A mower's engine drives a generator by a ribbed belt. Design the pulley on the crankshaft, which sits between the shaft's shoulder and the hub of the cutter. Heights are measured down from the shoulder.

- Shaft 25.4 mm, with a 6.35 mm key whose top is 15.45 mm from the axis. The shoulder is 35 mm across.
- The cutter's hub, 46 mm across, presses up at 20 mm. A centre bolt clamps the stack with about 31 kN.
- Belt: eight ribs, profile PK to ISO 9982, its middle at 15 mm. Its cords run 2 mm outside the crests.
- The generator's pulley measures 73 mm over its crests. At 2,300 rpm of the engine the generator needs 4,300 rpm.
- Up to 4.6 kW.
- Room: 78 mm radius, from 7 mm above the shoulder to 38 mm below it.
- Grass juice and damp.

The ratio sets the diameter: the generator's cords run on 77 mm, and 77 x 4,300 / 2,300 = 144 mm, so 140 mm over the crests. Eight grooves at 3.56 mm pitch take 28.5 mm, hence a 30 mm rim.

The clamped stack allows only 20 mm at the shaft. The pulley is therefore a cup: its upper face is flat, and below the 20 mm web the rim hangs down another 10 mm round the cutter's hub. The rim is 8 mm thick there, measured over the crests.

It is turned from C45, because the grooves must run true to the bore and the web carries the clamp load. The keyway is broached to 15.7 mm, which leaves 0.25 mm over the key.

Six 32 mm holes on a 42 mm radius take out 0.76 kg. They leave 10 mm between neighbours and start 26 mm from the axis, so the 46 mm hub still bears on solid metal. Zinc plating keeps off rust; the working faces are masked.

CAD program (FreeCAD, mm):

```python
"""Engine pulley. z points up the shaft from the middle of the belt, so the shaft's shoulder is at z = 15 and the cutter's hub presses at z = -5."""

import FreeCAD as App
import Part
from FreeCAD import Vector
from math import radians, sin, tan

CRANK_D = 25.4
CRANK_KEY = 6.35
CRANK_KEY_TOP = 15.7
ENGINE_PULLEY = 140
PULLEY_W = 30
PULLEY_HUB_W = 20
PULLEY_RIM = 8
PULLEY_FILLET = 2
GROOVES, GROOVE_STEP, GROOVE_ANGLE, GROOVE_DEPTH, CREST_R = 8, 3.56, 40, 3.5, 0.25  # ISO 9982, profile PK
GROOVE_FLANK = radians(GROOVE_ANGLE / 2)
CREST_APEX = CREST_R / sin(GROOVE_FLANK) - CREST_R  # so far above a crest its flanks would meet
PULLEY_HOLE, PULLEY_HOLE_R, PULLEY_HOLES = 32, 42, 6  # they lighten the engine's pulley


def outline(*corners):
    """A face in the xz plane through corners (x, z), or (x, z, radius) where they are rounded."""
    points = [Vector(c[0], 0, c[1]) for c in corners]
    bends = []  # each corner's point, or the start, middle and end of its arc
    for corner, before, p, after in zip(corners, points[-1:] + points[:-1], points, points[1:] + points[:1]):
        if len(corner) == 2:
            bends.append([p])
            continue
        radius = corner[2]
        a, b = (before - p).normalize(), (after - p).normalize()
        half = a.getAngle(b) / 2
        reach = radius / tan(half)
        middle = p + (a + b).normalize() * (radius / sin(half) - radius)
        bends.append([p + a * reach, middle, p + b * reach])

    edges = []
    for last, bend in zip(bends[-1:] + bends[:-1], bends):
        edges.append(Part.LineSegment(last[-1], bend[0]).toShape())
        if len(bend) == 3:
            edges.append(Part.Arc(*bend).toShape())
    return Part.Face(Part.Wire(edges))


def turned(*corners):
    """A body of revolution about z through corners (radius, z)."""
    return outline(*corners).revolve(Vector(0, 0, 0), Vector(0, 0, 1), 360)


def keyway(width, top):
    """A hub's keyway, toward +x."""
    return Part.makeBox(top, width, 2 * PULLEY_W, Vector(0, -width / 2, -PULLEY_W))


def groove_width(depth):
    return GROOVE_STEP - 2 * (CREST_APEX + depth) * tan(GROOVE_FLANK)


def vees(r, depth, *crest):
    """The corners (radius, z) of the row of grooves or ribs, from the lowest one's floor up to the highest one's."""
    corners, half = [], groove_width(depth) / 2
    for k in range(GROOVES):
        z = (k - (GROOVES - 1) / 2) * GROOVE_STEP
        corners += [(r - depth, z - half), (r - depth, z + half), (r + CREST_APEX, z + GROOVE_STEP / 2, *crest)]
    return corners[:-1]


def pulley(d, bore, key, key_top):
    r, face, edge = d / 2, PULLEY_W / 2, ((GROOVES - 1) * GROOVE_STEP + groove_width(0)) / 2
    cup, seat = r - PULLEY_RIM, face - PULLEY_HUB_W
    body = turned((bore / 2, seat + 0.5), (bore / 2 + 0.5, seat), (cup, seat, PULLEY_FILLET), (cup, 0.5 - face), (cup + 0.5, -face), (r, -face),
                  (r, -edge, CREST_R), *vees(r, GROOVE_DEPTH, CREST_R), (r, edge, CREST_R), (r, face), (bore / 2 + 0.5, face), (bore / 2, face - 0.5))
    return body.cut(keyway(key, key_top))


part = pulley(ENGINE_PULLEY, CRANK_D, CRANK_KEY, CRANK_KEY_TOP)
for k in range(PULLEY_HOLES):
    turn = App.Rotation(Vector(0, 0, 1), 90 + k * 360 / PULLEY_HOLES)
    base = turn.multVec(Vector(PULLEY_HOLE_R, 0, -PULLEY_W))
    part = part.cut(Part.makeCylinder(PULLEY_HOLE / 2, 2 * PULLEY_W, base))

result = part
Part.show(result)
```
